Between a rotary evaporator's drive housing and its glass condenser, a part must seat the shaft seal, take the condenser's union nut and keep leaked solvent out of the bearings, on an axis that slopes down toward them by up to 45°. From the housing's end face, with three M4 threads on a 73 mm circle, one of them level with the axis on the left as seen from the condenser, a bearing's outer ring lies 2 mm inside a 55 mm bore; the other way, covers with a 65 mm opening end at 13 mm, the M64 × 2 nut reaches back to 27 mm, and the condenser's 50 mm glass flange has its face at 29 mm. On that face lies the seal's rim, 50.6 × 1 mm, backed by a 44 × 3.5 mm O-ring, and its lip, 27.4 mm across with its spring, reaches 7 mm back along the turning 22 mm tube; make 2,000 a year.

Seal, nut and bearing bore share one axis, so the flange is turned, from aluminium tube, and anodised.

The seal's seat lies 25 mm from the housing, 4 mm short of the glass. Less the 1 mm rim, that leaves 3 mm for the 3.5 mm O-ring, a squeeze of 14 %. A 51 mm bore round the seat centres both the O-ring and the glass.

Behind the seat a 38 mm pocket gives the lip room. It ends at a narrower bore of 32 mm, and this 3 mm step dams whatever passes the lip and runs down toward the bearings. A 3 mm weep hole at the lowest point, right before the step, drains it. The hole comes out between cover and nut, so neither blocks it.

A 54.9 mm spigot centres the flange in the housing. It stops 0.2 mm short of the bearing's ring, so the flange seats on the housing. The plate is 84 mm across, wide enough for the M4 screw heads.

The part in CadQuery (millimetres):

```python
"""Seal flange. Z runs along the axis toward the bearings, with the housing's end face at z = -28; +X points down."""

import cadquery as cq

BEARINGS = (-26, -3)
BEARING_D = 55
BEARING_FLOAT = 0.2
HOUSING_ENDS = (-28, 14)
FLANGE_SCREW_R = 36.5
UNION_THREAD = 64
SEAL_SEAT = -53
FLANGE_R = 25

FLANGE_SHAPE = [(UNION_THREAD / 2 - 1.3, -64), (UNION_THREAD / 2, -62.7), (UNION_THREAD / 2, -33), (42, -33), (42, HOUSING_ENDS[0])]
FLANGE_SPIGOT = [(BEARING_D / 2 - 0.05, HOUSING_ENDS[0]), (BEARING_D / 2 - 0.05, BEARINGS[0] - BEARING_FLOAT)]
FLANGE_BORE = [(24, BEARINGS[0] - BEARING_FLOAT), (24, -31), (16, -31), (16, -43), (19, -43), (19, SEAL_SEAT), (FLANGE_R + 0.5, SEAL_SEAT), (FLANGE_R + 0.5, -64)]
WEEP = (3, 14)  # what passes the seal drains here, before it reaches the bearings

weep_hole = (
    cq.Workplane("YZ", origin=(UNION_THREAD / 2, 0, -44.7))
    .circle(WEEP[0] / 2)
    .extrude(-WEEP[1])
)

screw_holes = (
    cq.Workplane("XY", origin=(0, 0, -33))
    .polarArray(FLANGE_SCREW_R, 90, 360, 3)
    .circle(4.5 / 2)
    .extrude(HOUSING_ENDS[0] + 33)
)

result = (
    cq.Workplane("XZ")
    .polyline(FLANGE_SHAPE + FLANGE_SPIGOT + FLANGE_BORE)
    .close()
    .revolve(360, (0, 0), (0, 1))
    .cut(screw_holes)
    .cut(weep_hole)
)
```
